- Joins the two ends of an 08B lifting chain to a carriage, closing the chain into a loop.
- Datum: front face of the 6 mm steel plate that carries it; this plate is screwed to the carriage.
- The chain's line runs 6.5 mm in front of that face.
- Each end has a connecting link with a 4.45 mm pin and 11.4 mm between its plates, which are 1.55 mm thick and 11.8 mm wide. The two pins sit one above the other, 12.7 mm apart.
- Pull: 620 N in normal lifting, up to 2,400 N if the motor stalls at peak.
- The chain is joined by hand through a narrow slot.
- Indoors, lightly oiled.
- 300 pieces a year.

The piece is a small tongue that goes between the link plates, with a hole for each pin. I make it from 6 mm S235, which leaves 2.7 mm on each side within the link, so the pins go in easily through the slot. At the 2,400 N peak the pin presses on 4.45 x 6 mm with 90 MPa. The gaps also make the pin bend, and that is the harder load: 1,200 N on each side, 5 mm from the middle of the link plate, gives 6,000 N mm and about 690 MPa in the 4.45 mm pin. A chain's hardened pin bears that, but one of mild steel would bend, so only the chain maker's own connecting links may go in.

The holes are 4.5 mm, a close fit on the pins. The tongue is 26.7 mm high, with 7 mm from each hole's centre to the end. Its two front corners are rounded to 6 mm, to follow the links. At the back it runs on 3 mm past the plate's face, halfway into a slot in the plate. That locates it for welding and puts the weld close to the load. The link plates pass 0.6 mm in front of the plate's face and 2.7 mm beside the tongue, so the fillet welds along its flanks have legs of 2.5 mm at most. It is laser-cut with 4 mm holes, which are drilled out to 4.5 mm, as the laser holds only about 0.1 mm and the pins have 0.05 mm of play. Then it is zinc-plated with its plate, as paint would clog the holes.

The part in FreeCAD (millimetres):

```python
"""Chain anchor, drawn lying on its side where it stands in the machine: x to the rear, y up, z across. The front face of its plate is at x = 115."""

import math
import FreeCAD as App
import Part
from FreeCAD import Vector


def sin(angle):
    return math.sin(math.radians(angle))


CHAIN_X = 78
CHAIN_PITCH = 12.7
SPROCKET_TEETH = 15
SPROCKET_Z = 145
SPROCKET_R = CHAIN_PITCH / 2 / sin(180 / SPROCKET_TEETH)
ANCHOR_PINS = (121, 122)  # the chain's two ends, in pitches above the drive sprocket
CHAIN_ENDS = [SPROCKET_Z + n * CHAIN_PITCH for n in ANCHOR_PINS]
TROLLEY_T = 6
TROLLEY_BACK = 121


def holes(d, *centres):
    return [Part.makeCylinder(d / 2, TROLLEY_T + 2, Vector(cx, cy, -1)) for cx, cy in centres]


def panel(xs, ys):
    """A rectangle between two x and two y."""
    return Part.makePlane(abs(xs[1] - xs[0]), abs(ys[1] - ys[0]), Vector(min(xs), min(ys), 0))


ANCHOR_ZS = (CHAIN_ENDS[0] - 7, CHAIN_ENDS[1] + 7)

x, (low, high) = CHAIN_X + SPROCKET_R, CHAIN_ENDS
plan = panel((x - 6.5, TROLLEY_BACK - TROLLEY_T / 2), ANCHOR_ZS)
anchor = plan.extrude(Vector(0, 0, TROLLEY_T))
corners = [
    e for e in anchor.Edges
    if abs(e.CenterOfMass.x - (x - 6.5)) < 0.01 and abs(e.CenterOfMass.z - TROLLEY_T / 2) < 0.01
]
anchor = anchor.makeFillet(6, corners)
anchor = anchor.cut(holes(4.5, (x, low), (x, high)))

result = anchor
Part.show(result)
```
